Operators read the height of hot cutting wires from an upright scale behind them. The part in question holds the scale's foot.

- Front neighbour: the rear face of a 50.8 mm square steel upright, to which it can be welded.
- Rear neighbour: the scale, a light tube with a 2 mm wall and a 4.5 mm hole in its front. Its front face must be 38.1 mm behind the upright.
- The wires run between the two, the lowest 95 mm above this part's axis.
- The scale weighs about 2 kg and is held at its top as well; allow for a 200 N knock.
- The scale must be removable.
- Two per machine, 80 a year.

A plain stud bridges the gap: S235 round bar, 19.05 mm in diameter, sawn to 38.1 mm. One end is welded to the upright. The other has a blind M4 thread, 10 mm deep, for the scale's screw. An M4 x 8 through the 2 mm wall engages 6 mm.

Round bar needs no turning to an angle before welding, and its end gives the scale a flat seat around the thread. With a radius of 9.5 mm it stays some 85 mm below the lowest wire.

A 200 N knock at the free end gives 200 x 38.1 / 679 = 11 MPa at the weld. The diameter is therefore set by the seat and the weld, not by strength.

The part in build123d (millimetres):

```python
"""Scale stay, drawn on end: z = 0 is the end welded to the upright's rear face, and z runs back, square to that face, to the scale."""

from build123d import *

COARSE = {3: 0.5, 4: 0.7, 5: 0.8, 6: 1, 8: 1.25, 10: 1.5, 16: 2}
STUB = 19.05
COLUMN_D = 88.9
SQUARE = 50.8
X, Y, Z = Vector(1, 0, 0), Vector(0, 1, 0), Vector(0, 0, 1)
LOW = (Align.CENTER, Align.CENTER, Align.MIN)


def aim(point, way, across=None):
    """A place at point whose z runs along way, and whose x along across."""
    way = Vector(way)
    return Location(Plane(point, x_dir=across or (Y if abs(way.X) > 0.9 else X), z_dir=way))


def disc(d, z0, z1, mode=Mode.ADD):
    """Feature: a round step on the z axis."""
    with Locations((0, 0, (z0 + z1) / 2)):
        Cylinder(d / 2, abs(z1 - z0), mode=mode)


def drill(points, way, d, depth, sink=0, point=False):
    """Feature: holes that enter at points and run along way. Holes of a thread's size are tapped."""
    with Locations([aim(p, way) for p in points]):
        Cylinder(d / 2, depth, align=LOW, mode=Mode.SUBTRACT)
        if sink:
            Cone(sink / 2, d / 2, (sink - d) / 2, align=LOW, mode=Mode.SUBTRACT)
        if point:
            with Locations((0, 0, depth)):
                Cone(d / 2, 0, 0.3 * d, align=LOW, mode=Mode.SUBTRACT)


def tap_blind(points, way, d, depth, pitch=None):
    """Feature: blind threads, drilled three pitches deeper."""
    pitch = pitch or COARSE[d]
    drill(points, way, round(d - pitch, 1), depth + 3 * pitch, point=True)
    drill(points, way, d, depth)


length = COLUMN_D - SQUARE
d = STUB
thread = 4
depth = 10

with BuildPart() as stud:
    disc(d, 0, length)
    tap_blind([(0, 0, length)], -Z, thread, depth)

result = stud.part
```
